Between a pool cleaner and its hose there is a swivel, and it needs a sliding ring so that the hose never winds up.

On one side is a fixed PVC face, 42.2 mm outside and 32.6 mm inside. On the other is the turning PVC flange of the hose connection, also 42.2 mm outside, with a bore of 33.4 mm at its face. Both sit in a nut with a 42.7 mm bore. Between the fixed face and the nut's lip there are 4.8 mm for this ring, the 3 mm flange and some end play.

Suction of up to 0.3 bar draws the flange onto the ring with about 42 N, and that contact is the only seal. A pull on the hose goes to the nut instead. Water passes through the middle and must not be throttled. It is chlorinated and carries fine sand; there is no grease. Volume: 20,000 a year.

PVC on PVC would drag and wear, so the ring is of another plastic. HDPE is slippery when wet and unharmed by chlorine.

The bore is 32.6 mm, the same as the fixed face, so hardly any edge stands in the flow. The outside is 41.6 mm, which clears the nut by about 0.5 mm all round and lets the ring turn with either neighbour. At 1 mm thick it leaves 0.8 mm of end play in the stack, which suction closes.

The flange bears on about 480 mm² of the ring, so 42 N gives only 0.09 MPa. With a friction of 0.2 at a mean radius of 18.5 mm, the swivel needs about 0.16 N m to turn at full suction.

It is a plain flat ring, injection moulded with one gate on its outer edge, away from both sliding faces.

The model, in build123d:

```python
"""Slip washer, drawn in its place on the cleaner's body.

X is the swivel's axis and runs toward the hose; the origin is far down in the body.
The fixed face is at X = 470.5, and the ring lies on it, up to X = 471.5.
"""

import math
from build123d import *

BOSS_END = 469
INSERT_T = 1.5
WASHER_T = 1
WASHER_R = 20.8
SWIVEL_BORE_R = 16.3
WASHER_X = BOSS_END + INSERT_T


def slope(degrees):
    return math.tan(math.radians(degrees))


def across(x, tilt=0):
    """The plane across the body at x; its own x is Y, its own y is Z."""
    return Plane((x, 0, 0), x_dir=(0, 1, 0), z_dir=(1, 0, slope(tilt)))


with BuildPart() as part:
    with BuildSketch(across(WASHER_X)):
        Circle(WASHER_R)
        Circle(SWIVEL_BORE_R, mode=Mode.SUBTRACT)
    extrude(amount=WASHER_T)

result = part.part
```
